A small voltage regulator, in a case 42 mm wide and 45 mm long, has to come off a drone's rear deck as one unit, from above and without opening the aircraft; this part carries it. From the case's centre, the deck offers three M3 threads: two at 19 mm to either side and 29 mm forward, one on the centre line 26.5 mm aft. The regulator is held together by four M2 screws that come up from below, at 15.5 mm to each side and 17 mm fore and aft. The part must lie flat on the deck. The unit weighs under 100 g, so at 2.4 g it pulls with less than 2.5 N. 500 a year.

Screws arrive from both sides, and neither set may stand proud: the M2 heads would lift the plate off the deck. A flat plate with countersinks on both faces solves that. It is routed from 3 mm phenolic laminate, which insulates, and the countersinks on the back are made in a jig.

Three millimetres is enough for both. The M3 countersinks go 1.65 mm deep and the M2 ones 1.05 mm, and no two overlap.

The outline follows the screws. Two ears in front and a tongue behind carry the M3 screws beyond the case, so a key reaches them with the case in place. The ears back the front M2 screws too, and two lobes the rear ones. Between them the plate narrows to 20 mm, since nothing there needs support and the load is under 2.5 N.

The model, in FreeCAD:

```python
"""Regulator plate."""

import math

import FreeCAD as App
import Part
from FreeCAD import Vector

M2_CLEAR = 2.4
M3_CLEAR = 3.4
M2_SINK, M3_SINK = 4.5, 6.7  # ISO 10642 heads
PLATE_T = 3
REG_SCREW = (15.5, 17)
REG_PLATE = [(10, 18, 2), (15, 33.5, 3), (23.5, 33.5, 4), (23.5, 17, 3), (10, 9, 3), (10, -8, 3), (23, -14, 3), (23, -24, 4), (9, -24, 3), (5, -31, 3)]
REG_PLATE_SCREWS = [(19, 29), (-19, 29), (0, -26.5)]


def outline(points):
    """A face through points (x, y, corner radius)."""
    corners = []
    for i, (x, y, r) in enumerate(points):
        p = Vector(x, y, 0)
        u = (Vector(*points[i - 1][:2], 0) - p).normalize()
        v = (Vector(*points[(i + 1) % len(points)][:2], 0) - p).normalize()
        half = u.getAngle(v) / 2
        setback = r / math.tan(half)
        middle = p + (u + v).normalize() * (r / math.sin(half) - r)
        corners.append((p + u * setback, middle, p + v * setback))
    edges = []
    for i, (start, middle, end) in enumerate(corners):
        edges.append(Part.Arc(start, middle, end).toShape())
        edges.append(Part.LineSegment(end, corners[(i + 1) % len(corners)][0]).toShape())
    return Part.Face(Part.Wire(edges))


def flip_x(points):
    return [(-x, y, r) for x, y, r in reversed(points)]


def four(x, y):
    return [(x, y), (-x, y), (-x, -y), (x, -y)]


def countersunk_hole(position, direction, clear, sink):
    """Cutter for a 90 degree countersunk hole, from the head's face along direction."""
    depth = (sink - clear) / 2
    head = Part.makeCone(sink / 2, clear / 2, depth, position, direction)
    shank = Part.makeCylinder(clear / 2, PLATE_T, position + direction * depth, direction)
    return head.fuse(shank)


plate = outline(REG_PLATE + flip_x(REG_PLATE)).extrude(Vector(0, 0, PLATE_T))
for x, y in REG_PLATE_SCREWS:
    plate = plate.cut(countersunk_hole(Vector(x, y, PLATE_T), Vector(0, 0, -1), M3_CLEAR, M3_SINK))
for x, y in four(*REG_SCREW):
    plate = plate.cut(countersunk_hole(Vector(x, y, 0), Vector(0, 0, 1), M2_CLEAR, M2_SINK))

result = plate
Part.show(result)
```
